One motor of a camera quadcopter stands on this arm, pulling upward with up to 35 N. From the body's centre (x right, y forward, mm) the motor axis is at (180, 120), with M3 screws on a 16 or 19 bolt circle. The root is clamped between two floor plates by M3 screws at (15.25, 15.25), (28.5, 19.5) and (30, 33.5), and three other arms meet it along x = 0 and y = 0. A brace lies on top, screwed at (134.6, 76.2) and (135.2, 84.7). A 9 wide strut ends beside the root at (30.3, 0.7), and drivers need ways up to (10, 10), (18, 0) and (0, 18). The same piece must serve the left side, so 2,000 are needed a year, cheap enough to replace often.

Lift bends the arm most at the outermost root screw, 173 mm from the motor. Less the hole, it is 16.8 mm wide there and 7 mm thick: 35 × 173 / (16.8 × 7² / 6) = 44 MPa. At 5 mm it would be 87 MPa, too much for phenolic laminate, which I choose for its price.

The arm is routed along the fibres, and both faces get the same 0.5 mm chamfer, so it can be turned over for the left side. It narrows to 13 mm beside the motor, where the moment is small. Four radial slots take both bolt circles. A lug on one flank reaches the inner brace screw. The root stops 0.1 mm short of each centre line, is hollowed to clear the strut, and is cut away where the drivers pass.

Stiffness is the trade-off: at about 8 GPa the motor rises some 14 mm at full pull.

The model, in CadQuery:

```python
"""Front arm, drawn about its motor axis, not the body's centre: x runs outward along the arm, z up from its underside."""

import math
import cadquery as cq

ARM_T = 7
M3_CLEAR = 3.2
STACK, SMALL_STACK = 30.5, 20  # standard board patterns, M3 and M2
WHOOP, ACCESS_D = 25.5, 6  # standard board pattern, set diagonally, and the driver's way to it
FRONT_NUT = (28.5, 19.5)
FRONT_POST = (30, 33.5)
FRONT_MOTOR = (180, 120)
FRONT_SWEEP = 31.5
BRACE_MID, BRACE_SPLAY = (128, -7), 4.5
BRACE_OUTER, BRACE_INNER = 92, 83.5  # its holes, from the middle


def on_brace(along):
    """A place measured from the middle of the right brace."""
    splay = math.radians(BRACE_SPLAY)
    return BRACE_MID[0] + along * math.sin(splay), BRACE_MID[1] + along * math.cos(splay)


MOTOR_BORE = 7.5
MOTOR_SLOT = (8, 10.5)  # radii: M3 on the standard 16 and 19 mm bolt circles
PAD = [(-22, -22.5, -16), (-7.3, -7.7, 4.3), (0, -20.3, -10), (7.3, -7.7, 4.3), (20.7, 0, 5)]
PAD_WINDOW = [(11.8, 0, 1.4), (16.4, -2.6, 1.9), (20.7, 0, 2), (16.4, 2.6, 1.9)]
LUG_R, LUG_BLENDS = 4, [(-5.5, 1.6), (11, 4)]  # each blend: along the flank from the lug, radius
ARM_CHAMFER = 0.5
ROOT_END, ROOT_SIDE = (0, 47.8, -22), (49.3, 0, -24)  # the root's hollows, from the middle of the frame
ROOT_STOCK = [(-10, 22, 5), (-10, -10, 5), (22, -10, 5)]  # trimmed off at the seams
ROOT_SEAM = 0.2  # gap between the four roots, on the frame's centre lines
STAR_TIP_R, STAR_FLANK = 3.2, (24, 13.8)


def tangent(row, following):
    """The ends of the line from one arc to the next."""
    (x0, y0, r0), (x1, y1, r1) = row, following
    heading = math.atan2(y1 - y0, x1 - x0) - math.asin((r1 - r0) / math.hypot(x1 - x0, y1 - y0))
    out = cq.Vector(math.sin(heading), -math.cos(heading))
    return cq.Vector(x0, y0) + out * r0, cq.Vector(x1, y1) + out * r1


def outline(rows, plane="XY"):
    """The closed profile of a ring of arcs and their tangents."""
    tangents = [tangent(*pair) for pair in zip(rows, rows[1:] + rows[:1])]
    first, arrive = tangents[0]
    profile = cq.Workplane(plane).moveTo(first.x, first.y).lineTo(arrive.x, arrive.y)
    for leave, arrive in tangents[1:]:
        profile = profile.tangentArcPoint(leave, relative=False).lineTo(arrive.x, arrive.y)
    return profile.tangentArcPoint(first, relative=False).close()


def symmetric(half):
    """The rows of a right half, with those of the left."""
    return half + [(-x, y, r) for x, y, r in reversed(half) if x]


def diamond(pitch):
    reach = pitch / math.sqrt(2)
    return [(reach, 0), (0, reach), (-reach, 0), (0, -reach)]


def star(plane):
    """The opening under the board stack."""
    (reach, r), tip = STAR_FLANK, SMALL_STACK / 2
    return outline(
        symmetric([(0, -reach, -r), (tip, -tip, STAR_TIP_R), (reach, 0, -r), (tip, tip, STAR_TIP_R), (0, reach, -r)]),
        plane,
    )


home = cq.Location((*FRONT_MOTOR, 0), (0, 0, 1), FRONT_SWEEP).inverse
frame = cq.Plane(home)  # at the middle of the frame


def local(x, y):
    return (home * cq.Location((x, y, 0))).toTuple()[0][:2]


root = [(*local(x, y), r) for x, y, r in (ROOT_END, *ROOT_STOCK, ROOT_SIDE)]
inner, outer = [local(*on_brace(along)) for along in (BRACE_INNER, BRACE_OUTER)]
start, end = tangent(root[-1], PAD[0])
flank = cq.Plane(start, end - start, (0, 0, 1))
lug_at = flank.toLocalCoords(cq.Vector(*inner)).x
before, after = [
    (*flank.toWorldCoords((lug_at + along, -r)).toTuple()[:2], -r) for along, r in LUG_BLENDS
]

arm = outline(
    [*root, before, (*inner, LUG_R), after, *PAD, *[(x, -y, r) for x, y, r in reversed(PAD) if y]]
).extrude(ARM_T)
quarter = (
    cq.Workplane(frame)
    .center(ROOT_SEAM / 2, ROOT_SEAM / 2)
    .rect(2 * FRONT_MOTOR[0], 2 * FRONT_MOTOR[0], centered=False)
    .extrude(ARM_T)
)
access = cq.Workplane(frame).pushPoints(diamond(WHOOP)[:2]).circle(ACCESS_D / 2).extrude(ARM_T)
arm = (
    arm.intersect(quarter)
    .cut(star(frame).extrude(ARM_T))
    .cut(access)
    .faces("|Z")
    .edges()
    .chamfer(ARM_CHAMFER)
)

bore = cq.Workplane("XY").circle(MOTOR_BORE / 2).extrude(ARM_T)
slots = (
    cq.Workplane("XY")
    .polarArray(sum(MOTOR_SLOT) / 2, 45, 360, 4)
    .slot2D(MOTOR_SLOT[1] - MOTOR_SLOT[0] + M3_CLEAR, M3_CLEAR)
    .extrude(ARM_T)
)
holes = (
    cq.Workplane("XY")
    .pushPoints([inner, outer, local(STACK / 2, STACK / 2), local(*FRONT_NUT), local(*FRONT_POST)])
    .circle(M3_CLEAR / 2)
    .extrude(ARM_T)
)

result = arm.cut(bore).cut(slots).cut(outline(PAD_WINDOW).extrude(ARM_T)).cut(holes)
```
